In a toy flower's gearbox the last gear sits inside the case, while the sun gear that it drives sits far out in the blossom. This shaft joins them, and a loose gear also runs on it. Positions are from the floor of the blind rear seat, going forward.

- Bearings: bores of 2.12 mm at 0 to 1.7, 3.5 to 4.5 and 16.2 to 17.5 mm, the last being the case's front wall.
- Loose gear, bore 2.12 mm: 4.7 to 9.8 mm.
- Last gear, bore 1.98 mm: 10.1 to 15.2 mm. It must stop there and never slip.
- Sun gear: a blind square hole of 1.38 mm, mouth at 46.2 and floor at 50.5 mm. It is pushed on with a finger from the front. Behind it lies the floor of the cup that it runs in, at 46.1 mm.
- The shaft may not wander forward through the wall.
- Torque 9 mN m, 25 at stall; about 20 rpm, with the loose gear at 400.
- Indoors, without oil; 50,000 a year.

A 2 mm steel rod suits the bores. It needs a stop for the last gear and something that keeps it behind the wall, and one collar does both: 3 mm across and 0.8 thick, it fills the space between gear and wall but for 0.2 mm of play. Turning it from 3 mm bar would cut away over half the metal, so I have it cold-headed from wire, with the collar upset and the end squared on the same machine.

The square is 1.4 mm, almost the largest that a 2 mm round holds. At stall it sees 25 / (0.208 × 1.4³) = 44 MPa in torsion, easy for steel. It is 5 mm long, more than the hole's depth of 4.3. The rod is 50.2 mm long; when the finger pushes, its rear end meets the seat's floor after 0.3 mm. The sun gear then stops on its cup, 0.2 mm before the rod's tip meets the hole's floor, and sits on 4.1 mm of the square.

Both ends are pointed for threading the gears. A fine straight knurl grips the last gear, and nickel plate keeps rust away. On a smooth rod the gear may slip: the grip is only 0.02 mm, and a bore moulded 0.03 mm too wide would sit 0.01 mm loose. So the knurl is rolled to 2.05 mm over its crests, still 0.04 mm more than such a bore. It is 4.6 mm long and ends 0.3 mm behind the collar, which leaves room for the rolling dies. All of it lies inside the last gear, so the loose gear never runs on it.

CAD program (CadQuery, mm):

```python
"""Output rod. The output gear is pressed up to the collar, which also takes the end thrust; the square drives the sun.
z = 0 is the rod's rear end, 0.3 ahead of the seat's floor, and z runs forward. OUTPUT_Y, CASE_FRONT and ROD_COLLAR_Y
count from a point 2.5 behind that floor."""

import cadquery as cq

PLAY = 0.2                  # running clearance of moulded pieces
ROD_D = 2
OUTPUT_L, OUTPUT_Y, ROD_POINT = 50.2, 2.8, 0.35
ROD_COLLAR_D, ROD_COLLAR_T, SQUARE_W, SQUARE_L = 3, 0.8, 1.4, 5
KNURL_D, KNURL_L, KNURL_GAP = 2.05, 4.6, 0.3            # over its crests; the gap keeps the rolling dies off the collar
KNURL_GROOVES, KNURL_DEPTH = 24, 0.08                   # the metal pressed out of the grooves raises the crests
CASE_FRONT = 20
CASE_WALL = 1.3

ROD_COLLAR_Y = CASE_FRONT - CASE_WALL - PLAY - ROD_COLLAR_T


def rod_profile(length):
    r = ROD_D / 2
    return [(0, 0), (r - 0.2, 0), (r, ROD_POINT), (r, length - ROD_POINT), (r - 0.2, length), (0, length)]


def output_profile():
    low, r = ROD_COLLAR_Y - OUTPUT_Y, ROD_COLLAR_D / 2
    high, plain = low + ROD_COLLAR_T, rod_profile(OUTPUT_L)
    return [*plain[:3], (ROD_D / 2, low), (r - 0.1, low), (r, low + 0.1), (r, high - 0.1), (r - 0.1, high), (ROD_D / 2, high), plain[3],
            (SQUARE_W / 2 - 0.1, OUTPUT_L), plain[5]]


rod = cq.Workplane("XZ").polyline(output_profile()).close().revolve(360, (0, 0), (0, 1))
rod = rod.cut(
    cq.Workplane("XY").workplane(offset=OUTPUT_L - SQUARE_L)
    .circle(ROD_D).rect(SQUARE_W, SQUARE_W).extrude(SQUARE_L)
)

# The straight knurl under the output gear
knurl_end, groove_floor = ROD_COLLAR_Y - OUTPUT_Y - KNURL_GAP, KNURL_D / 2 - KNURL_DEPTH
rod = rod.union(cq.Workplane("XY").workplane(offset=knurl_end - KNURL_L).circle(KNURL_D / 2).extrude(KNURL_L))
groove = (
    cq.Workplane("XY").workplane(offset=knurl_end - KNURL_L - 0.05)
    .polyline([(groove_floor, 0), (groove_floor + 0.1, -0.1), (groove_floor + 0.1, 0.1)]).close()
    .extrude(KNURL_L + 0.1)
)
for k in range(KNURL_GROOVES):
    rod = rod.cut(groove.rotate((0, 0, 0), (0, 0, 1), 360 * k / KNURL_GROOVES))

result = rod
```
